- Non-return flap on a pool robot's water outlet: a jet of about 1.2 N opens it, suction shuts it.
- Datum: the outlet's end face and centre.
- Seat: a ring from 63.6 to 68.4 mm in diameter.
- Hinge: a 3 mm pin, 45 mm long, with a light knurl of 3.1 mm, fixed in this part and free in two lugs. It lies 7 mm ahead of the face, 32.5 mm below centre. The lugs stand 29.8 mm apart and pass through the plane of the face, where they reach up to 29.6 mm below centre.
- A fixed stop lies 2.1 mm ahead of the face, under the pin; opening must end at 55 degrees.
- A speed slider, 5 mm wide, needs 19 mm of travel along the pin. Its 2.9 mm slot, 5.3 mm below the pin and 2 mm ahead, must be kept from turning.
- Pool water; 40,000 a year.

A 68 mm disc, 2 mm thick, laps the seat by 2.2 mm, or 0.7 mm at the hinge, where it is cut back. Hinged below its centre, it is tipped open by the 1.2 N jet and, past some 10 degrees, by its own weight, about 0.035 N in water. Suction has to raise it again, which takes some 0.024 N at its centre. A U-shaped rib stiffens it and runs down into two legs that hold the pin.

The legs are 24 mm apart inside, which gives a 5 mm slider its 19 mm. Outside they measure 29.2 mm and clear the lugs. A 2.6 mm bar between them passes through the slider's slot and keeps it upright. Each leg's lower corner, 6.8 mm below the pin, meets the stop at 55 degrees.

The holes are 2.98 mm, so the knurl bites. Acetal takes that press fit and stays stiff in water. It is injection moulded, with two slides for the pin's holes. The rib also frames a shallow dome, 3.5 mm high and hollow behind.

Rib and legs stand up to 8.7 mm above the disc and would drag in the mould if they were straight, so they have 0.6 degrees of draft, which takes 0.1 mm off each side at the top. Under the bar, where the mould's other half shapes the legs' inner faces, this makes an undercut of up to 0.04 mm, which acetal springs over. The rib is 1.2 mm thick where it stands on the disc, down to 4 mm above the pin. With the legs' 2.6 mm it would be thicker than the 2 mm disc, which would sink behind it and might warp off its seat. From there the legs keep their 2.6 mm, at their foot, because the pin's holes lie half over the disc and need the full wall all round. Under those last 4 mm the disc may still sink a little, so the first mouldings must be tried on the seat.

The model, in CadQuery:

```python
"""Outlet flap, shut. z runs outward along the outlet's centre line and y up; the outlet's end face lies at z = 123, not at 0."""

import math
import cadquery as cq

SIDES = (-1, 1)
FINE_DRAFT = 0.6  # degrees, on the rib and the legs
PIN_TIGHT = 2.98
RING_FRONT = 123
FLAP_R = 34
FLAP_T = 2
FLAP_PIN_AT = 130
FLAP_PIN_DROP = 32.5
LEG_IN = 12
LEG_OUT = 14.6
BAR_AHEAD = 2
BAR_DROP = 5.3
BAR_R = 1.3
RIB_T = 1.2  # thin, so that the disc doesn't sink behind it


def tan(degrees):
    return math.tan(math.radians(degrees))


def across(points, x0, x1):
    """An outline of (y, z) points, drawn out from x0 to x1."""
    return cq.Workplane("YZ", origin=(x0, 0, 0)).polyline(points).close().extrude(x1 - x0)


def pin_hole(x0, x1, y, z, d):
    return cq.Workplane("YZ", origin=(x0, y, z)).circle(d / 2).extrude(x1 - x0)


def slot(r, draft):
    """An upright slot, r to each side of the middle, that narrows outward by draft."""
    return (
        cq.Workplane("XY", origin=(0, top - 40, face - 0.5))
        .slot2D(80 + 2 * r, 2 * r, 90)
        .extrude(12, taper=draft)
    )


BAR_Y, BAR_Z = -FLAP_PIN_DROP - BAR_DROP, FLAP_PIN_AT + BAR_AHEAD
TAIL_DROP, TAIL_AHEAD = BAR_DROP + BAR_R + 0.2, BAR_AHEAD - 0.8  # the corner of each leg that meets the fixed stop
LUG_TOP = 2.9 - FLAP_PIN_DROP
LEG_TOP = 4 - FLAP_PIN_DROP  # below this the legs have their full width, round the pin's holes

face, top = RING_FRONT + FLAP_T, 13
y, z, tail = BAR_Y, BAR_Z, -FLAP_PIN_DROP - TAIL_DROP
flank = [
    (top + LEG_OUT + 1, face - 0.5),
    (top + LEG_OUT + 1, face + 3.5),
    (-FLAP_PIN_DROP + 4, FLAP_PIN_AT + 3.3),
    (y, z + BAR_R + 0.4),
    (tail + 0.02, z + 0.6),
    (tail, FLAP_PIN_AT + TAIL_AHEAD),
    (-FLAP_PIN_DROP - 3, FLAP_PIN_AT - 2.6),
    (-FLAP_PIN_DROP, face - 0.5),
]
legs = [
    (LEG_TOP, face - 0.5),
    (LEG_TOP - 13 * tan(FINE_DRAFT), face + 12.5),
    (-90, face + 12.5),
    (-90, face - 0.5),
]
rib = (
    slot(LEG_OUT, FINE_DRAFT)
    .intersect(across(legs, -20, 20))  # only the legs are this wide
    .union(slot(LEG_IN + RIB_T, FINE_DRAFT))
    .cut(slot(LEG_IN, -FINE_DRAFT))  # the room inside, for the slider and the dome
    .intersect(across(flank, -20, 20))
)

dome_at = (0, top - 1, face - 10)
dome = cq.Workplane("XY", origin=dome_at).sphere(13.5).intersect(
    cq.Workplane("XY", origin=(0, 10, face - 0.5)).box(40, 40, 10.5, centered=(True, True, False))
)

flap = (
    cq.Workplane("XY", origin=(0, 0, RING_FRONT))
    .circle(FLAP_R)
    .extrude(FLAP_T)
    .pushPoints([(0, -FLAP_PIN_DROP - 5 / 2)])
    .rect(40, 5)
    .cutBlind(FLAP_T)
    .pushPoints([(side * (LEG_OUT + 10.1), LUG_TOP + 0.3 - 6 / 2) for side in SIDES])
    .rect(20, 6)
    .cutBlind(FLAP_T)
    .union(rib)
    .union(pin_hole(-LEG_IN - 1, LEG_IN + 1, y, z, 2 * BAR_R))
    .union(dome)
    .cut(cq.Workplane("XY", origin=dome_at).sphere(11.5))
    .cut(pin_hole(-30, 30, -FLAP_PIN_DROP, FLAP_PIN_AT, PIN_TIGHT))
)

result = flap
```
